A belt drives the forearm roll of our robot through a hollow reducer. Its motor has a 24-tooth pulley with flanges on both sides. I need the driven pulley, which must turn at two thirds of the motor's speed, up to 3,750 rpm.

The belt is HTD 3M, 6 mm wide and endless. Starting from the reducer's input face, it runs from z = 3.5 to 9.5. The input end is 32 mm across with a 19 mm bore and three M3 threads on 25.5 mm. An 18 mm guard tube stands in that bore and must not be touched. A bush round the tube begins at z = 15.5. Technicians have to slip a new belt on from that side without taking the pulley off. Torque is 0.47 N·m, with short peaks of three times that. Annual quantity: 1,000.

Two thirds of the speed from 24 teeth means 36, which is 33.6 mm across the tips. I turn it from 6061, light for a part that starts and stops all day, then mill the grooves.

A 2 mm deep recess centres it on the 32 mm input end. The bore stays at 19 mm, so the guard tube keeps its 0.5 mm all round. Three M3 screws at 2 N·m hold about 19 N·m by friction, more than ten times the peak. Their holes leave 1.1 mm to the roots of the teeth.

There is a collar only on the reducer's side. The other end is open, so a belt slips on, and the motor pulley's flanges keep it in line. The teeth run from z = 1 to 10, and the screw heads end at 13, below the bush. The teeth's corners are rounded to 0.3 mm so that they don't cut the belt.

The part in CadQuery (millimetres):

```python
"""J4 ring pulley."""

import math
import cadquery as cq

LEAD_IN = 0.5  # chamfer at seats and spigots
CLEAR = {3: 3.4}
PILOT = 2  # how deep an output or input end enters its mate
INPUT_SCREWS = 3
RING_PULLEY_L, RING_PULLEY_COLLAR, TOOTH_CORNER = 10, 1, 0.3

bore, in_d, in_pcd = 19, 32, 25.5
pitch, driven = 3, 36
width, depth, pitch_line = 2, 1.25, 0.38  # groove: width, depth, pitch line above the tips


def polar(r, degrees, x=0, y=0):
    return x + r * math.cos(math.radians(degrees)), y + r * math.sin(math.radians(degrees))


def pitch_radius(pitch, teeth):
    return pitch * teeth / math.tau


tip = round(pitch_radius(pitch, driven) - pitch_line, 2)


def ring_pulley_blank():
    """Screwed to the hollow input end (z = 0)"""
    pilot, collar = in_d / 2, tip + 2
    section = [
        (bore / 2, 0),
        (pilot, 0),
        (pilot, -PILOT + LEAD_IN),
        (pilot + LEAD_IN, -PILOT),
        (collar - LEAD_IN, -PILOT),
        (collar, -PILOT + LEAD_IN),
        (collar, RING_PULLEY_COLLAR),
        (tip, RING_PULLEY_COLLAR),
        (tip, RING_PULLEY_L - 0.3),
        (tip - 0.3, RING_PULLEY_L),
        (bore / 2, RING_PULLEY_L),
    ]
    return cq.Workplane("XZ").polyline(section).close().revolve(360, (0, 0, 0), (0, 1, 0))


def ring_groove():
    """A groove for an HTD 3M belt; rounded corners lead from the teeth's tips into its root"""
    angle = math.degrees(math.asin((width / 2 + TOOTH_CORNER) / (tip - TOOTH_CORNER)))
    corner = polar(tip - TOOTH_CORNER, angle)
    root = tip - depth + width / 2
    # direction of the flank's normal, from the root's centre
    flank = 90 + 2 * math.degrees(math.atan2(root - corner[0], corner[1]))
    side = [
        polar(TOOTH_CORNER, angle + 90, *polar(tip, angle)),
        polar(tip, angle),
        polar(-TOOTH_CORNER, (angle + 180 + flank) / 2, *corner),
        polar(-TOOTH_CORNER, flank, *corner),
        polar(width / 2, flank, root),
    ]
    other = [(x, -y) for x, y in side]
    return (
        cq.Workplane("XY", origin=(0, 0, RING_PULLEY_COLLAR))
        .moveTo(tip + depth, 0)
        .lineTo(*side[0])
        .lineTo(*side[1])
        .threePointArc(side[2], side[3])
        .lineTo(*side[4])
        .threePointArc((tip - depth, 0), other[4])
        .lineTo(*other[3])
        .threePointArc(other[2], other[1])
        .lineTo(*other[0])
        .close()
        .extrude(RING_PULLEY_L - RING_PULLEY_COLLAR)
    )


groove = ring_groove()
grooves = [groove.rotate((0, 0, 0), (0, 0, 1), 360 * k / driven).val() for k in range(driven)]
pulley = cq.Workplane(obj=ring_pulley_blank().val().cut(*grooves).clean())

screws = (
    cq.Workplane("XY")
    .polarArray(in_pcd / 2, 0, 360, INPUT_SCREWS)
    .circle(CLEAR[3] / 2)
    .extrude(RING_PULLEY_L)
)

result = pulley.cut(screws)
```
